The drive base of an indoor robot needs a lid that closes the rim between its outer covers and the structure in the middle.

Datum: centre of the base, front toward −y.
- The outer covers form a rectangle 600 wide and 800 long with R50 corners; the lid rests on their upper edges.
- Chassis flanges rise through the lid over x = ±162, y = ±345.
- M4 threads under the lid at x = ±272, y = ±186.
- A low upright wall stands on the lid, 500 × 710 outside, its corners cut off by 60 at front right and rear left.
- At those two corners (+x, −y and −x, +y) a sensor on its own tray lifts away with a piece of the rim, 86 × 86, outside the upright wall.
- The robot's upper body does not rest on the lid, but hands will.
- 100 a year.

Since the upper body stands on the chassis, the lid only closes the rim and carries a light wall. A flat frame of 2 mm DC01, laser-cut and powder-coated, is enough, and the wall can be welded to it.

The outside follows the covers exactly. The opening is 334 × 700 mm, which clears the chassis flanges by 5 mm along every side and by 2.9 mm at their corners, where the opening is rounded. It leaves strips 133 mm wide at the sides and 50 mm at the ends, so the upright wall stands on metal everywhere.

Two opposite corners are cut out for the sensor trays, with 0.3 mm of play and a slanted inner edge that follows the wall's cut corner. About 47 mm of sheet remains between each cut and the main opening, so the frame stays in one piece.

Four 4.5 mm holes take the M4 screws. The lid is the same after half a turn, so front and rear cannot be mixed up. Hands meet the edges, and laser cutting alone would leave them square and sharp. Both edges are therefore chamfered by 0.5 mm all round, before welding and coating; only the screw holes stay plain.

The part in CadQuery (millimetres):

```python
"""Base top."""

import cadquery as cq

CLEAR = {2: 2.4, 2.5: 2.9, 3: 3.4, 4: 4.5, 5: 5.5, 6: 6.6, 8: 9, 10: 11}
BASE_W = 600
BASE_L = 800
BASE_R = 50
TOP_T = 2
EDGE_BREAK = 0.5  # chamfer above and below, for the hands
WALL_X = 122
WALL_L = 690
WALL_FLANGE = 40
TOP_SCREW = (272, 186)
HATCH_WINDOW = 86
CORE_W = 500
CORE_L = 710
CORE_CUT = 60


def corners(a, b, x=0, y=0):
    return [(x + i * a / 2, y + j * b / 2) for i in (-1, 1) for j in (-1, 1)]


SKIRT_X, SKIRT_Y = BASE_W / 2, BASE_L / 2


def lidar_corner(grown):
    """The corner of the lid that comes away with a sensor: all of an 86 x 86 square that lies outside the upright wall. grown widens it on every side."""
    x, y, cut = SKIRT_X - HATCH_WINDOW, HATCH_WINDOW - SKIRT_Y, CORE_W / 2 + CORE_L / 2 - CORE_CUT + 1.5
    return (
        cq.Workplane("XY")
        .polyline([(x, -SKIRT_Y), (SKIRT_X, -SKIRT_Y), (SKIRT_X, y), (cut + y, y), (x, x - cut)])
        .close()
        .offset2D(grown, "intersection")
    )


window = (
    cq.Workplane("XY")
    .rect(2 * (WALL_X + WALL_FLANGE) + 10, WALL_L + 10)
    .extrude(TOP_T)
    .edges("|Z")
    .fillet(10)
)
hatch = lidar_corner(0.3).extrude(TOP_T)

result = (
    cq.Workplane("XY")
    .rect(BASE_W, BASE_L)
    .extrude(TOP_T)
    .edges("|Z")
    .fillet(BASE_R)
    .cut(window)
    .cut(hatch)
    .cut(hatch.rotate((0, 0, 0), (0, 0, 1), 180))
    .faces("<Z or >Z")
    .edges()
    .chamfer(EDGE_BREAK)
    .faces(">Z")
    .workplane(origin=(0, 0, 0))
    .pushPoints(corners(2 * TOP_SCREW[0], 2 * TOP_SCREW[1]))  # cut after the chamfer, so that they stay plain
    .hole(CLEAR[4])
)
```
